Vehicles behind our survey vehicle must read a lit arrow at night. Fourteen amber LEDs form it on a flat board, 174 x 116 mm. We need one optic that covers them all and makes each a broad spot.

From the board's centre, in mm: eight LEDs lie on the middle line, from x = 72 to -75 at 21 mm pitch. Six more form the head's barbs at (54, ±20), (40, ±34) and (26, ±48). Each needs a clear space 12 mm across and 9 high.

The optic sits on the board and may be bonded. Screw heads 5.5 mm across stand at (-70, ±48) and (76, ±48), and a plug at (-52, -42). A clear pane lies 19.5 mm above the board and keeps rain out. Temperatures run from -10 to 45 °C. The yearly need is 40, for left and right arrows alike.

Fourteen loose lenses would have to be placed one by one, so I join them into one piece. At 40 a year it is printed in amber resin, which needs no mould and lets every dome be hollow underneath.

Each LED gets a dome 19 mm across and 14 mm high, which stays 5.5 mm below the pane. At 21 mm pitch that leaves 2 mm between neighbours, and 0.8 mm along the barbs, so the spots are broad but still separate. The top edge is rounded by 5 mm to spread the light.

Under each dome a pocket 13 mm wide and 10 mm deep clears the LED. It leaves 3 mm of wall, 2.8 at the rounded shoulder, and a 4 mm crown.

Flat webs 3 mm thick join the domes: a bar 8 mm wide along the shaft and one branch along each barb. They lie on the board, where the adhesive holds them. The shape is the same above and below the middle line, so half a turn makes the other arrow.

The model, in build123d:

```python
"""Arrow lens."""

from build123d import *

LED_PITCH = 21
LED_D = 19
SIDES = (-1, 1)


def outline(points, radius=0):
    """A polygon with rounded corners."""
    area = sum(a[0] * b[1] - a[1] * b[0] for a, b in zip(points, points[1:] + points[:1]))
    with BuildSketch() as sketch:
        Polygon(*(points if area > 0 else points[::-1]), align=None)
        if radius:
            fillet(sketch.vertices(), radius)
    return sketch.sketch


def rectangle(x0, y0, x1, y1, radius=0):
    return outline([(x0, y0), (x1, y0), (x1, y1), (x0, y1)], radius)


def discs(diameter, places=((0, 0),)):
    with BuildSketch() as sketch:
        with Locations(*places):
            Circle(diameter / 2)
    return sketch.sketch


def pad(sketch, start, end, plane=Plane.XY, mode=Mode.ADD):
    """Extrudes a sketch between two heights over a plane."""
    extrude(plane.offset(start) * sketch, amount=end - start, dir=plane.z_dir, mode=mode)


def pocket(sketch, start, end, plane=Plane.XY):
    pad(sketch, start, end, plane, Mode.SUBTRACT)


ARROW_LEDS = [(72 - LED_PITCH * k, 0) for k in range(8)] + [(68 - 14 * k, side * (6 + 14 * k)) for side in SIDES for k in (1, 2, 3)]

with BuildPart() as lens:
    pad(discs(LED_D, ARROW_LEDS), 0, 14)
    fillet(lens.edges().group_by(Axis.Z)[-1], 5)
    pad(rectangle(ARROW_LEDS[7][0], -4, ARROW_LEDS[0][0], 4), 0, 3)
    for side in SIDES:
        pad(outline([(47, 0), (55, 0), (58, side * 22), (29, side * 51), (23, side * 45), (50, side * 18)]), 0, 3)
    pocket(discs(13, ARROW_LEDS), 0, 10)

result = lens.part
```
